We need 1,200 of these a year, four for each prosthetic hand: the rod that a lead screw draws back to close a finger. Its datum is the 2 mm pin, 4.8 mm long, that joins it to a flat link 2 mm thick; the link swings up to 14° from the rod's line. With the finger straight, a fixed plate's rear face lies 17.3 mm behind the pin, has a 5.3 mm hole for the rod, and should stop it there. Behind the plate the rod slides in a 6 mm aluminium bore. The steel screw, M3 x 0.5, does not move along; its tip is then 25.7 mm behind the pin. The rod travels 20.5 mm in one second, greased, with about 100 N, and must hold 980 N at rest when fully drawn back.

The rod is also the screw's nut, so I make it of phosphor bronze, which runs well on steel, and nickel-plate it.

The rear 12 mm is 5.96 mm in diameter and guides it in the bore. In front it drops to a 5 mm neck, and the shoulder between them meets the plate with the finger straight. The rod runs back to 29.3 mm, so 3.6 mm of thread is still engaged there. Fully drawn back, the screw's tip is 5.2 mm from the pin, so the thread is tapped to 4.6 mm.

A fork 2.1 mm wide takes the link, which also keeps the rod from turning with the screw. The pin is pressed into a 1.98 mm reamed hole.

That hole is the weak section. The two cheeks keep about 4 mm² between them, so 980 N gives about 250 MPa. Drawn bronze yields at 280 MPa or more, so this margin needs a load test. I turn and tap the rod, then mill the fork and drill it across.

CAD program (CadQuery, mm):

```python
"""Drive rod."""

import cadquery as cq

COARSE = {2: 0.4, 2.5: 0.45, 3: 0.5, 4: 0.7}
PRESS = 0.02
RUN = 0.04

PIN = 2
CLEVIS_T = 2
ROD_D = 6
ROD_NECK = 5
ROD_L = 29.3
ROD_NOSE = 2.5
ROD_FORK = 2.6
ROD_SHOULDER = -17.3  # meets the fixed plate's rear face with the finger straight: the stop that the drive homes on
SCREW_D = 3
SCREW_DEPTH = 24.7
CHAMFER = 0.2

# The turned rod, with a lead-in chamfer on each outer edge
r, neck = (ROD_D - RUN) / 2, ROD_NECK / 2
rod = (
    cq.Workplane("XZ")
    .polyline([
        (0, -ROD_L),
        (r - CHAMFER, -ROD_L),
        (r, -ROD_L + CHAMFER),
        (r, ROD_SHOULDER - CHAMFER),
        (r - CHAMFER, ROD_SHOULDER),
        (neck, ROD_SHOULDER),
        (neck, ROD_NOSE - CHAMFER),
        (neck - CHAMFER, ROD_NOSE),
        (0, ROD_NOSE),
    ])
    .close()
    .revolve(360, (0, 0), (0, 1))
)

# The fork's slot
slot = (
    cq.Workplane("XY", origin=(0, 0, -ROD_FORK))
    .rect(2 * ROD_D, CLEVIS_T + 0.1)
    .extrude(ROD_FORK + ROD_NOSE)
)

# The tapped hole, with the deeper pilot hole and its drill point
pitch = COARSE[SCREW_D]
drill = SCREW_D - pitch
reach = SCREW_DEPTH + 2 * pitch
tapped = (
    cq.Workplane("XZ", origin=(0, 0, -ROD_L))
    .polyline([
        (0, 0),
        (SCREW_D / 2, 0),
        (SCREW_D / 2, SCREW_DEPTH),
        (drill / 2, SCREW_DEPTH),
        (drill / 2, reach),
        (0, reach + 0.3 * drill),
    ])
    .close()
    .revolve(360, (0, 0), (0, 1))
)

# The reamed pin hole along Y
pin_hole = cq.Workplane("XZ").circle((PIN - PRESS) / 2).extrude(ROD_NECK / 2, both=True)

result = rod.cut(slot).cut(tapped).cut(pin_hole)
```
